An operator wheels loaded 1,200 × 1,000 mm pallets into a machine bay and can't see the far edge. Low guides on the floor must bring each pallet into line.

- Two pieces stand on each side. One runs beside the pallet, 5 mm off its edge, up to the pallet's back. The other continues it towards the operator and opens outwards.
- A pallet that comes in 70 mm off line must still be caught.
- Together, a side's two pieces may take up 450 mm of the pallet's depth.
- A frame comes down to 235 mm above the floor, and nothing may reach 150 mm.
- Side push from a pallet: 1 kN, as high as the guide reaches.
- The floor is concrete and takes M10 anchors.
- One shape should serve all four places, to save on stock and mistakes.

80 a year.

One shape for four places means it must work on either hand, as the straight and as the flare. A 200 mm length of 80 × 80 × 8 angle does, if both ends are mitred by 10 degrees. Any two then meet at 20 degrees without a gap for a pallet's corner to catch.

At 20 degrees the flare opens 200 × sin 20° = 68 mm. With the 5 mm of play, that catches a pallet 73 mm off line. The pair takes about 390 mm of depth.

One leg lies on the floor, with two 11 mm holes 110 mm apart for anchors. The other faces the pallet. A 1 kN push at its top bends it to about 34 MPa. The holes are 45 mm from the pallet face, so each anchor is pulled with about 1.1 kN as the guide tries to tip over its outer edge.

S235 angle needs only two saw cuts, two holes and paint.

The part in CadQuery (millimetres):

```python
"""Pallet guide. Both ends are mitred, so that two of them make a straight and its flare, on either hand.

It is drawn lying along z (UP), from its middle. y (BACK) is the height above the floor, and x = 0 is the face towards the pallet.
"""

import math

import cadquery as cq

CLEAR = {4: 4.5, 5: 5.5, 6: 6.6, 8: 9, 10: 11, 12: 13.5, 14: 15.5, 16: 17.5}  # ISO 273
PALLET_STOP = (80, 80, 8)
PALLET_STOP_ANCHORS = 110
PALLET_GUIDE_L = 200
PALLET_FLARE = 20


def angle_section(w, h, wall):
    return cq.Workplane("XY").polyline([(0, 0), (w, 0), (w, wall), (wall, wall), (wall, h), (0, h)]).close()


w, h, wall = PALLET_STOP
long_end = PALLET_GUIDE_L / 2
short_end = long_end - w * math.tan(math.radians(PALLET_FLARE / 2))

# The guide seen from above, with its mitred ends
mitred = (
    cq.Workplane("XZ")
    .polyline([(0, -long_end), (w, -short_end), (w, short_end), (0, long_end)])
    .close()
    .extrude(-h)
)

result = (
    angle_section(w, h, wall)
    .extrude(PALLET_GUIDE_L / 2, both=True)
    .intersect(mitred)
    .copyWorkplane(cq.Workplane("XZ", origin=(45, 0, 0)))
    .pushPoints([(0, -PALLET_STOP_ANCHORS / 2), (0, PALLET_STOP_ANCHORS / 2)])
    .hole(CLEAR[10], wall)
)
```
